Please design the sliding contact for the rotary selector of a hand-held electrical meter. Three identical ones sit 120° apart on a plastic rotor, and each joins an inner and an outer gold pad on the circuit board.

Take the rotor's axis and flat rear face as datum, with x radial and y tangential. The contact points are at (8.5, 0) and (12.5, 0) mm. Two 1.1 mm pegs stand on the rotor at (9.4, -7.5) and (11.6, -7.5). Once the contact is on, their ends are melted into 1.7 mm heads, which hold it down. The board lies 2.0 mm above the rotor face. Stay within the rotor's 15.3 mm radius and outside its 6 mm radius hub.

The rotor turns 100° in steps of 20°, both ways. Each point should press with about 0.25 N. Current is up to 60 mA, at low voltage in places. The meter is used indoors in the dry and may fall 1 m. We need 300,000 a year.

Two pads must be joined at low voltage in 2 mm of height. One piece of 0.15 mm beryllium copper is both spring and conductor. At 300,000 a year it is stamped and bent from mill-hardened strip, then plated with 0.5 µm of gold to suit the pads.

A 2.8 mm slot leaves two fingers, each 1.2 mm wide, that bend separately, so each finds its own pad if the rotor tilts. They rise at 18°, then turn down for 1 mm, so a rounded crest slides both ways.

It is drawn pressed; free, the crest stands 0.65 mm higher. Over 7 mm, as the base flexes too, this gives 128,000 × 1.2 × 0.15³ × 0.65 / (4 × 7³) ≈ 0.25 N. Stress at the slot's root is 0.25 × 6.4 / 0.0045 ≈ 360 MPa, which hardened strip bears.

Two 1.2 mm holes fit the pegs and stop the base turning. Its rear corners have a 2 mm radius; a square outer one would overhang the rotor.

The part in OpenSCAD (millimetres):

```openscad
// Wiper. The origin is at the bend where the fingers leave the base, midway between them, on the rotor's face.
// From the rotor's axis it lies at (10.5, -5.9, 0); x here is the brief's y, and y here is the brief's -x.

$fn = 96;

TRACK_RS = [8.5, 12.5];
WIPER_T = 0.15;
WIPER_BASE = 2.8;
WIPER_ARM = 6.2;
WIPER_TIP = 1;
WIPER_RISE = 18;
WIPER_BEND = 0.5;
WIPER_CORNER = 2;
FINGER_W = 1.2;
WIPER_GAP = TRACK_RS[1] - TRACK_RS[0] - FINGER_W;
WIPER_ROOT = -0.5;
PEGS = [[-1.6, -1.1], [-1.6, 1.1]];
PEG_D = 1.1;

eps = 0.01;

function polar(r, angle, y = 0) = [r * cos(angle), y + r * sin(angle)];

function arc(centre, r, from, to, steps = 12) =
    [for (i = [0 : steps]) centre + polar(r, from + (to - from) * i / steps)];

// One side of the strip, seen from its side, at a distance above its middle.
function wiper_line(above) =
    let (
        r = WIPER_BEND + WIPER_T / 2,
        crest = polar(WIPER_ARM, WIPER_RISE, WIPER_T / 2),
        root_centre = [-r * tan(WIPER_RISE / 2), WIPER_T / 2 + r],
        crest_centre = crest - [0, r / cos(WIPER_RISE)]
    )
    concat(
        [[-WIPER_BASE, WIPER_T / 2 + above]],
        arc(root_centre, r - above, -90, WIPER_RISE - 90),
        arc(crest_centre, r + above, 90 + WIPER_RISE, 90 - WIPER_RISE),
        [crest + polar(WIPER_TIP, -WIPER_RISE) + polar(above, 90 - WIPER_RISE)]
    );

module strip() {
    upper = wiper_line(WIPER_T / 2);
    lower = wiper_line(-WIPER_T / 2);
    rotate([90, 0, 0])
        linear_extrude(WIPER_GAP + 2 * FINGER_W + 2 * eps, center = true)
            polygon(concat(lower, [for (i = [len(upper) - 1 : -1 : 0]) upper[i]]));
}

// The wiper seen from above: a base with rounded corners and two fingers.
module plan() {
    half = WIPER_GAP / 2 + FINGER_W;
    difference() {
        hull() {
            for (side = [-1, 1])
                translate([WIPER_CORNER - WIPER_BASE, side * (half - WIPER_CORNER)])
                    circle(WIPER_CORNER);
            translate([0, -half])
                square([WIPER_ARM + WIPER_TIP, 2 * half]);
        }
        translate([WIPER_ROOT, -WIPER_GAP / 2])
            square([10 - WIPER_ROOT, WIPER_GAP]);
        for (peg = PEGS)
            translate(peg)
                circle(d = PEG_D + 0.1);
    }
}

intersection() {
    strip();
    translate([0, 0, -1])
        linear_extrude(6)
            plan();
}
```
